A short pipe joins a radiator to its valve and can be parted from the valve again. Measure from the valve's outlet face, positive toward the radiator.
- Valve side: a 90° cone, 22 mm across at the face, runs into a 19.5 mm bore that ends at −7 mm. A 17 × 1.5 mm O-ring seals in the bore.
- A G3/4 nut pulls it in: its thread core is 24.3 mm, its shoulder bears at +2.5 mm through a 21.5 mm hole, and it ends at +5.7 mm.
- Radiator side: R1/2 to ISO 7-1, sealed with hemp, ending at +27 mm.
- Screwed into the radiator with a 12 mm hexagon key from the valve side.
- 10 bar, water and glycol to 120 °C; partly visible; 100,000 a year.

Everything here is round except the key's drive and the thread's notches, so I turn it from brass bar, broach the drive and nickel-plate it. The thread is cut after plating.

A 23.8 mm collar passes through the nut's thread and gives its shoulder something to pull on. In front, a 45° flank centres in the valve's cone, and a 19.4 mm nose carries the O-ring in a 17 mm groove, squeezed 17%. The nose has 1.25 mm of wall under the groove; 10 bar loads it to about 6 MPa.

The drive is 12.1 mm across flats over a 12.3 mm pilot bore, so the broach cuts only the corners. Beyond it the bore opens to 15 mm, with 1.6 mm left under the thread at the thin end.

The thread is 12.7 mm long: 7.7 mm to the gauge plane and 5 mm for tightening. Thirty shallow notches in its crests hold the hemp.

The part in FreeCAD (millimetres):

```python
"""Tailpiece."""

import FreeCAD as App
import Part
from FreeCAD import Vector
from math import atan, cos, degrees, radians, sin, tan

PIPE = (20.955, 1.814, 18.65)  # R1/2 of ISO 7-1: major diameter at the gauge plane, pitch, core hole of a mating thread (not used here)
POINT = tan(radians(20))
CONE_D = 22
NOSE_D = 19.5
UNION_RING = (17, 1.5)
GROOVE = 2
TAIL_L, TAIL_THREAD, NOTCHES, NOTCH = 27, 12.7, 30, 0.2  # notches in the crests hold the hemp
GAUGE_L, TAPER, FLANKS, PIPE_DEPTH, PIPE_ROOT = 7.7, 1 / 16, 55, 1.16, 0.3  # R1/2 of ISO 7-1: gauge length 6.4 to 10, and 5 more to tighten
TAIL_COLLAR_D, TAIL_COLLAR, NOSE_L, NOSE_BORE, TAIL_BORE = 23.8, 2.5, 6, 14.5, 15
DRIVE_AF, DRIVE_BORE, DRIVE = 12.1, 12.3, (-1, 11)  # hexagon for a 12 mm radiator key, under collar and shank
TAIL_END_D = PIPE[0] - GAUGE_L * TAPER
NOSE_GROOVE = 1 - NOSE_L
TAIL_NOSE = [(NOSE_D / 2 - 0.5, -NOSE_L), (NOSE_D / 2 - 0.05, 0.45 - NOSE_L), (NOSE_D / 2 - 0.05, (NOSE_D - CONE_D) / 2 - 0.05),
             (TAIL_COLLAR_D / 2, (TAIL_COLLAR_D - CONE_D) / 2)]
TAIL_SHANK = [(TAIL_END_D / 2 - 1.2, TAIL_L), (TAIL_END_D / 2 + 0.6 * TAPER, TAIL_L - 1.2), (PIPE[0] / 2, TAIL_L - GAUGE_L),
              (PIPE[0] / 2, TAIL_COLLAR), (TAIL_COLLAR_D / 2, TAIL_COLLAR)]
TAIL_INSIDE = [(TAIL_BORE / 2, TAIL_L), (TAIL_BORE / 2, DRIVE[1]), (DRIVE_BORE / 2, DRIVE[1] - (TAIL_BORE - DRIVE_BORE) / 2 * POINT),
               (DRIVE_BORE / 2, DRIVE[0] + (NOSE_BORE - DRIVE_BORE) / 2 * POINT), (NOSE_BORE / 2, DRIVE[0]), (NOSE_BORE / 2, -NOSE_L)]

ORIGIN = Vector(0, 0, 0)
X_AXIS, Y_AXIS, Z_AXIS = Vector(1, 0, 0), Vector(0, 1, 0), Vector(0, 0, 1)


def outline(points):
    """The closed wire through points (r, z) in the XZ plane."""
    return Part.makePolygon([Vector(r, 0, z) for r, z in points + points[:1]])


def section(points):
    """The face between an outline and its axis, ready to revolve."""
    ends = [(0, points[-1][1]), (0, points[0][1])]
    return Part.Face(outline(points + ends))


def band(inner, outer, z, width):
    """The section of a ring or groove, from z upward."""
    return Part.Face(outline([(inner / 2, z), (outer / 2, z), (outer / 2, z + width), (inner / 2, z + width)]))


def make_thread_turn(z, pitch, root, flat, deep, flanks, taper):
    """One turn of a thread from z upward: a trapezoid that stands on the radius root and widens outward."""
    # a conical helix widens as it rises, so the turn is swept from its narrow end and then turned over
    slope = atan(taper / 2)
    narrow = root - pitch * taper / 2
    path = Part.makeHelix(pitch, pitch / cos(slope), narrow, degrees(slope))
    wide = flat + 2 * deep * tan(radians(flanks / 2))
    profile = outline([(narrow, -flat / 2), (narrow + deep, -wide / 2), (narrow + deep, wide / 2), (narrow, flat / 2)])
    turn = path.makePipeShell([profile], True, True)
    overlap = 360 * (1 / cos(slope) - 1)  # the helix runs slightly past a full turn, into the next one
    turn = turn.rotated(ORIGIN, X_AXIS, 180).rotated(ORIGIN, Z_AXIS, overlap)
    return turn.translated(Vector(0, 0, z + pitch))


tail = section(TAIL_NOSE + TAIL_SHANK[::-1]).revolve(ORIGIN, Z_AXIS, 360)

notch = Part.makeCylinder(NOTCH, TAIL_THREAD, Vector(0, 0, GAUGE_L - TAIL_THREAD + 1))
notch = notch.rotated(ORIGIN, Y_AXIS, -degrees(atan(TAPER / 2)))
notch = notch.translated(Vector(PIPE[0] / 2, 0, TAIL_L - GAUGE_L))
notches = [notch.rotated(ORIGIN, Z_AXIS, i * 360 / NOTCHES) for i in range(NOTCHES)]
tail = tail.cut(notches)

for k in range(round(TAIL_THREAD / PIPE[1]) + 1):
    left = TAIL_THREAD - k * PIPE[1]
    root = (TAIL_END_D + left * TAPER) / 2 - PIPE_DEPTH
    tail = tail.cut(make_thread_turn(TAIL_L - left, PIPE[1], root, PIPE_ROOT, PIPE_DEPTH + 0.1, FLANKS, TAPER))

tail = tail.cut(band(UNION_RING[0], NOSE_D, NOSE_GROOVE, GROOVE).revolve(ORIGIN, Z_AXIS, 360))
tail = tail.cut(section(TAIL_INSIDE).revolve(ORIGIN, Z_AXIS, 360))

corner = DRIVE_AF / 2 / cos(radians(30))
hexagon = Part.makePolygon(
    [Vector(corner * cos(radians(60 * (i % 6))), corner * sin(radians(60 * (i % 6))), DRIVE[0]) for i in range(7)]
)
drive = Part.Face(hexagon).extrude(Vector(0, 0, DRIVE[1] - DRIVE[0]))
result = tail.cut(drive).removeSplitter()
Part.show(result)
```
